A toy astronaut's suit needs a coloured collar below its helmet, seen from the front and handled by children; it carries no load. Measured in mm from the robot's middle plane (x), shoulder-axis plane (y, front negative) and floor (z), it lies on a chest face that slopes back at 45° through y −32, z 228.5, with two 2.4 mm holes running along y at x ±14.6, z 232.8. The fixed helmet above it is a ball of 28.5 mm radius centred at y −12.3, z 261.5, which it must follow without touching. Across roughly the middle 40 mm of the collar's front edge the helmet's shell is open, and its visor shows there, a ball of 26.8 mm radius about the same centre; 100,000 are needed a year.

With no load to carry, this is a trim piece, and its edge beside the helmet decides how it looks. I make it a flat U, 1.5 mm thick, on the sloping face, and cut its inner edge to a ball 0.4 mm larger in radius than the helmet, so the gap is an even 0.4 mm beside the shell; in the middle, where the visor lies 1.7 mm deeper, it is 2.1 mm. The outline widens from about 35 mm at the bottom to 60 mm at the tips. Left plain, the lower front edge would be a sharp 45° lip that stands 2.1 mm out from the chest, where children's fingers meet it. So the outer edge of the front face is rounded to 0.5 mm from tip to tip, which also draws the lip back to 1.4 mm. The outline's bends are eased to 10 mm, so that the round passes them unbroken. The short upper ends of the tips meet the front face at a blunt 135° and stay plain.

It is moulded in red ABS, which saves painting a border on the chest. Two 2.3 mm pegs place it and take the cement. They point along y, not square to the collar, because the holes do. No screw shows, and the pegs alone stop it from turning.

CAD program (build123d, mm):

```python
"""Collar."""

from functools import cache
from math import acos, cos, radians, sin, sqrt, tan
from build123d import *

LEFT = (1, 0, 0)
HELMET_Z = 261.5
SLOPE = ((0, -32, 228.5), (0, -1, 1))                                 # a point and the normal of the face that carries the collar
COLLAR, COLLAR_THICK = [(17.6, 229.4, 5), (22.6, 239.5, 10), (28.4, 246.6, 10), (30, 250.4)], 1.5
COLLAR_ROUND = 0.5                                                    # on the front face's outer edge, for children's fingers
COLLAR_PEG, COLLAR_PEG_D = (14.6, 232.8), 2.4
HELMET_R, VISOR_Y, HELMET_BACK = 28.5, -12.3, 21
VISOR_RIM = -8.6


def polygon(corners):
    """A closed outline through corners (u, v) or (u, v, radius)."""
    runs = []
    for a, b, c in zip(corners[-1:] + corners[:-1], corners, corners[1:] + corners[:1]):
        at = Vector(b[:2])
        u, v = (Vector(a[:2]) - at).normalized(), (Vector(c[:2]) - at).normalized()
        half = acos(max(-1, min(1, u.dot(v)))) / 2
        runs.append((at + u * (b[2] / tan(half)), at + (u + v).normalized() * (b[2] / sin(half) - b[2]), at + v * (b[2] / tan(half))) if len(b) > 2 else (at,))
    edges = []
    for run, following in zip(runs, runs[1:] + runs[:1]):
        edges += [Edge.make_three_point_arc(*run)] if len(run) > 1 else []
        edges.append(Edge.make_line(run[-1], following[0]))
    return Wire(edges)


def inset(corners, by):
    """The same corners, set in all round."""
    by *= 1 if sum(a[0] * b[1] - a[1] * b[0] for a, b in zip(corners, corners[1:] + corners[:1])) > 0 else -1
    moved = []
    for a, b, c in zip(corners[-1:] + corners[:-1], corners, corners[1:] + corners[:1]):
        u, v = (Vector(b[:2]) - Vector(a[:2])).normalized(), (Vector(c[:2]) - Vector(b[:2])).normalized()
        shift = Vector(-u.Y - v.Y, u.X + v.X) * (by / (1 + u.dot(v)))
        moved.append((b[0] + shift.X, b[1] + shift.Y, *(max(r - by * (1 if u.cross(v).Z > 0 else -1), 0.3) for r in b[2:])))
    return moved


def both_sides(half):
    """An outline that is symmetric about u = 0, from its half."""
    return [*half, *((-u, *rest) for u, *rest in half[::-1] if u)]


def polar(radius, angle):
    return radius * cos(radians(angle)), radius * sin(radians(angle))


def at_y(y):
    """The plane (x, z) at y; heights run along -y, toward the front."""
    return Plane.XZ.offset(-y)


def pad(plane, outline, height, draft=0.7):
    """An outline raised from a plane, its sides leaning in by draft degrees (out, if negative)."""
    if not draft:
        return Solid.extrude(plane * Face(polygon(outline)), plane.z_dir * height)
    return Solid.make_loft([plane * polygon(outline), plane.offset(height) * polygon(inset(outline, abs(height) * tan(radians(draft))))], True)


def rod(start, end, d, d_end=None):
    """A cylinder or cone between two points."""
    axis = Vector(end) - Vector(start)
    at = Plane(Vector(start), z_dir=axis)
    return Solid.make_cylinder(d / 2, axis.length, at) if d_end in (None, d) else Solid.make_cone(d / 2, d_end / 2, axis.length, at)


def pair(points):
    """Points (x, ...) on both sides of the robot."""
    return [(side * x, *rest) for x, *rest in points for side in (1, -1)]


def slope(offset=0):
    """The face that carries the collar; its normal points into the torso."""
    return Plane(Vector(SLOPE[0]), x_dir=LEFT, z_dir=-Vector(SLOPE[1])).offset(offset)


@cache
def make_collar():
    with BuildPart() as collar:
        add(pad(at_y(-4), both_sides(COLLAR), 34, 0))
        split(bisect_by=slope(), keep=Keep.BOTTOM)
        add([rod((u, -31, v), (u, -25.2, v), COLLAR_PEG_D - 0.1) for u, v in pair([COLLAR_PEG])])
        split(bisect_by=slope(-COLLAR_THICK))
        fillet(collar.edges().sort_by(Axis.Y)[0], COLLAR_ROUND)    # from the lower front edge it runs on round the eased bends to both tips
        add(Pos(0, 0, HELMET_Z) * helmet_form(-0.4), mode=Mode.SUBTRACT)
    return collar.part


def helmet_form(wall=0, bead=False):
    """A ball round the visor that runs back into a rounded hood; inside, a bead backs the visor's rim."""
    r, back = HELMET_R - wall, HELMET_BACK - wall
    hood = 17.5 - wall
    with BuildSketch(Plane.XY) as profile:
        with BuildLine():
            ThreePointArc((0, VISOR_Y - r), (r * sqrt(0.5), VISOR_Y - r * sqrt(0.5)), (r, VISOR_Y))
            step = [(r, VISOR_RIM + 0.1), (r - 1.4, VISOR_RIM + 0.25), (r - 1.4, VISOR_RIM + 1.2), (r, VISOR_RIM + 1.4)] if bead else []
            Polyline((r, VISOR_Y), *step, (r, back - hood - 1))
            ThreePointArc((r, back - hood - 1), (r - hood + polar(hood, 42)[0], back - hood - 1 + polar(hood, 42)[1]), (r - hood + polar(hood, 84)[0], back - hood - 1 + polar(hood, 84)[1]))
            Polyline((r - hood + polar(hood, 84)[0], back - hood - 1 + polar(hood, 84)[1]), (0, back), (0, VISOR_Y - r))
        make_face()
    return Solid.revolve(profile.face().rotate(Axis.Y, 90), 360, Axis.Y)


result = make_collar()
```
